- First gear on the motor shaft of a toy car. The same piece serves the drive motor and the steering motor.
- Shaft: 2 mm, knurled, ending 9 mm from the motor's face. A boss covers the first 1.7 mm.
- Mating wheel: nylon, 24 teeth, module 0.5, 20 degrees, profile shift -0.3, 3 mm wide, centre distance 8.5 mm. Ratio 2.4:1.
- The wheel lies 2.3 to 5.3 mm from the drive motor's face, and 5.8 to 8.8 mm from the steering motor's.
- Up to 13,000 rpm; 3.7 N mm when stalled, which happens often.
- Runs dry. 200,000 a year.

A ratio of 2.4 against 24 teeth means 10 teeth, few enough to be undercut at the root. A profile shift of +0.3 thickens the root and matches the wheel's -0.3, so the centre distance stays 8.5 mm. The tips are held to 6.2 mm across, which leaves 0.17 mm to the wheel's root.

The bore is 1.95 mm, a press fit on the knurled 2 mm shaft, with a small lead-in. About 1 mm of wall remains under the teeth. At stall the tooth force is only 3.7 / 2.5 = 1.5 N, so the grip on the shaft matters more than tooth strength.

That is why it is 5 mm wide against a 3 mm wheel. Pressed on to a different depth on each motor, it covers the wheel in both places.

Moulded acetal runs dry against nylon.

The part in CadQuery (millimetres):

```python
"""Pinion. z = 0 is its end toward the motor: 1.9 mm from the drive motor's face, 4.5 mm from the steering motor's."""

import math
import cadquery as cq

MODULE, SHIFT, BACKLASH = 0.5, 0.3, 0.05
PINION_TEETH = 10
PINION_W = 5
PINION_BORE = 1.95


def polar(r, angle):
    return r * math.cos(angle), r * math.sin(angle)


def toothed(count):
    """Involute teeth of 20 degrees. A pinion has a tooth on +x."""
    pitch, slope = MODULE * count / 2, math.radians(20)
    base, root, tip = pitch * math.cos(slope), pitch - MODULE * (1.25 - SHIFT), pitch + MODULE * min(1 + SHIFT, 1.2)

    def half(r):
        lean = math.acos(min(base / r, 1))
        return (math.pi / 2 + 2 * SHIFT * math.tan(slope)) / count - BACKLASH / 2 / pitch + math.tan(slope) - slope - math.tan(lean) + lean

    start = max(base, root + 0.05)
    foot = half(start) + 0.004
    profile = cq.Workplane("XY")
    for k in range(count):
        middle = k * 2 * math.pi / count
        rising, falling = ([polar(r, middle + way * half(r)) for r in (start, (start + tip) / 2, tip)] for way in (-1, 1))
        first = polar(root, middle - foot)
        profile = profile.lineTo(*first) if k else profile.moveTo(*first)
        profile = (
            profile.lineTo(*rising[0])
            .threePointArc(rising[1], rising[2])
            .lineTo(*falling[2])
            .threePointArc(falling[1], falling[0])
            .lineTo(*polar(root, middle + foot))
        )
    return profile.close()


def bore(d, length):
    """A through bore with a lead-in at z = 0."""
    return (
        cq.Workplane("XZ")
        .polyline([(0, 0), (d / 2 + 0.2, 0), (d / 2, 0.3), (d / 2, length), (0, length)])
        .close()
        .revolve(360, (0, 0, 0), (0, 1, 0))
    )


result = toothed(PINION_TEETH).extrude(PINION_W).cut(bore(PINION_BORE, PINION_W))
```
